Students guide a robot arm by its forearm, a smooth anodised tube 85 mm across and 415 mm long between its end fittings, and need a grip over at least 300 mm of it. The grip must stay put when a hand pulls along the tube with 150 N, stand up to workshop oil and sweat, weigh less than 0.5 kg, and go on before the end fittings do, or as a spare over the 88 mm rim of one. The yearly need is 3,000.

A rubber tube that is smaller than the arm holds itself, without glue to clean off when it is replaced. Chloroprene resists oil and sweat better than natural rubber. It is bought as tube and cut to length, so no mould is needed.

The free bore is 83 mm, so the 85 mm arm stretches it by 2.4 %. With a modulus of about 3 MPa and a 3 mm wall, it presses on the arm with 3 × 0.024 × 3 / 42.5 = 0.005 MPa. Over 356 mm of length and at a friction of 0.5, that holds about 240 N, against the 150 N of a hand. This is an estimate to be tested.

The length leaves 59 mm of the tube bare. The sleeve weighs about 0.36 kg. The ends are cut square. A spare stretches by 6 % to pass the 88 mm rim.

The model, in build123d:

```python
"""Sleeve."""

from math import radians, tan
from build123d import *

SLEEVE_T = 3
SLEEVE_L = 356
SLEEVE_BORE = 83  # free size; the tube stretches it


def outline(points):
    """Corners (r, z), (r, z, chamfer) or (r, z, -radius), as points (r, z, radius of the arc that ends there; positive if it turns left)."""
    path = []
    for before, (r, z, *edge), after in zip([points[-1], *points], points, [*points[1:], points[0]]):
        if not edge:
            path.append((r, z, 0))
            continue
        corner = Vector(r, z)
        back, on = ((Vector(*p[:2]) - corner).normalized() for p in (before, after))
        leg = edge[0] if edge[0] > 0 else -edge[0] / tan(radians(back.get_angle(on)) / 2)
        arc = 0 if edge[0] > 0 else edge[0] if back.cross(on).Z > 0 else -edge[0]
        path += [(r + back.X * leg, z + back.Y * leg, 0), (r + on.X * leg, z + on.Y * leg, arc)]
    return path


def section(points):
    """Half section of a round piece."""
    path = outline(points)
    with BuildSketch(Plane.XZ) as sketch:
        with BuildLine():
            for a, b in zip([path[-1], *path], path):
                RadiusArc(a[:2], b[:2], -b[2]) if b[2] else Line(a[:2], b[:2])
        make_face()
    return sketch.sketch


def ring_section(inner, outer, z0, z1):
    return section([(inner, z0), (outer, z0), (outer, z1), (inner, z1)])


with BuildPart() as sleeve:
    revolve(ring_section(SLEEVE_BORE / 2, SLEEVE_BORE / 2 + SLEEVE_T, 0, SLEEVE_L), Axis.Z)

result = sleeve.part
```
